- Drives a toothed belt from a small servo motor in a robot's arm; the same part serves two axes.
- Belt: HTD 5M, 9 mm wide. The ratios and centres are set for 22 teeth.
- Datum: the motor's mounting face. The 14 mm shaft has a 17 mm shoulder at 11 mm and ends at 24.7 mm, with a 5 mm key and an M3 thread in its end.
- The motor plate takes up the first 5 mm from the datum.
- A separate 38 mm disc is screwed to the shaft's end and closes the belt's outer side.
- Duty: up to 1.3 Nm and 5,600 rpm, reversing constantly.
- Two per robot, so 600 a year.

Fast reversals call for low inertia, so the pulley is 6061. Rim and bore are turned in one chucking so that the belt runs true; then the 22 grooves are milled and the keyway is broached.

It is 14 mm long and ends at 25 mm from the motor's face, 0.3 mm beyond the shaft. The end disc therefore clamps the pulley against the shoulder and not the shaft. A 22 mm nose, 2 mm long, bears on that shoulder, and a 38 mm flange next to it guides the belt.

The teeth are 10.8 mm wide for the 9 mm belt. Their outer side has no flange: the belt slips on from there before the disc goes on. Between keyway and grooves about 5 mm of metal remains, ample for a belt pull of 1.3/0.0175 = 74 N.

The part in FreeCAD (millimetres):

```python
"""Motor pulley. z = 0 is the nose's face on the shaft's shoulder, 11 mm from the motor's mounting face; z points away from the motor."""

import FreeCAD as App
import Part
from FreeCAD import Vector
from math import cos, pi, radians, sin, sqrt

BELT_PITCH = 5
SMALL_TEETH = 22
PULLEY_NOSE = 2
PULLEY_LONG = 14
UP = Vector(0, 0, 1)


def polar(r, angle):
    return Vector(r * cos(radians(angle)), r * sin(radians(angle)), 0)


GROOVE_R, GROOVE_DEEP, GROOVE_FLARE, TIP_ROUND = 1.6, 2.2, 8, 0.5  # HTD 5M groove
TEETH_FROM = PULLEY_NOSE + 1.2
KEYWAYS = {6: (2, 4), 8: (2, 5), 14: (5, 9.3), 22: (6, 13.8)}  # DIN 6885, by bore: width, and reach from the axis


def tip_radius(teeth):
    return teeth * BELT_PITCH / (2 * pi) - 0.57


def groove_side(teeth):
    """One side of the groove that lies on +x: its bottom, both ends of its flank, and the middle and end of the tip's radius."""
    tip, across, along = tip_radius(teeth), polar(1, 90 + GROOVE_FLARE), polar(1, GROOVE_FLARE)
    centre = Vector(tip - GROOVE_DEEP + GROOVE_R, 0, 0)
    beside = centre + across * (GROOVE_R + TIP_ROUND)
    corner = beside + along * (sqrt((tip - TIP_ROUND) ** 2 - beside.dot(across) ** 2) - beside.dot(along))
    outward = corner * (1 / corner.Length)
    middle = outward - across
    return (centre - Vector(GROOVE_R, 0, 0), centre + across * GROOVE_R, corner - across * TIP_ROUND,
            corner + middle * (TIP_ROUND / middle.Length), corner + outward * TIP_ROUND)


def keyway(bore, start, end):
    wide, reach = KEYWAYS[bore]
    return Part.makeBox(reach, wide, end - start, Vector(0, -wide / 2, start))


teeth = SMALL_TEETH
bore = 14

# Turned body
nose = Part.makeCylinder(11, PULLEY_NOSE)
flange = Part.makeCylinder(19, TEETH_FROM - PULLEY_NOSE, Vector(0, 0, PULLEY_NOSE))
rim = Part.makeCylinder(tip_radius(teeth), PULLEY_LONG - TEETH_FROM, Vector(0, 0, TEETH_FROM))
piece = nose.multiFuse([flange, rim]).removeSplitter()
piece = piece.cut(Part.makeCylinder(bore / 2, PULLEY_LONG))
mouth = [e for e in piece.Edges
         if isinstance(e.Curve, Part.Circle)
         and abs(e.Curve.Radius - bore / 2) < 1e-4
         and abs(e.Curve.Center.z - PULLEY_LONG) < 1e-4]
piece = piece.makeChamfer(0.3, mouth)

# Belt grooves
side = groove_side(teeth)
bottom, low, high, middle, land = side
_, low_m, high_m, middle_m, land_m = [Vector(p.x, -p.y, 0) for p in side]
outer, outer_m = land + Vector(1, 0, 0), land_m + Vector(1, 0, 0)
groove = Part.Wire([
    Part.Arc(low_m, bottom, low).toShape(),
    Part.LineSegment(low, high).toShape(),
    Part.Arc(high, middle, land).toShape(),
    Part.LineSegment(land, outer).toShape(),
    Part.LineSegment(outer, outer_m).toShape(),
    Part.LineSegment(outer_m, land_m).toShape(),
    Part.Arc(land_m, middle_m, high_m).toShape(),
    Part.LineSegment(high_m, low_m).toShape(),
])
gap = Part.Face(groove).extrude(UP * PULLEY_LONG)
gap.translate(Vector(0, 0, TEETH_FROM))
piece = piece.cut([gap.rotated(Vector(0, 0, 0), UP, 360 * k / teeth) for k in range(teeth)])

piece = piece.cut(keyway(bore, 0, PULLEY_LONG))

result = piece.removeSplitter()
Part.show(result)
```
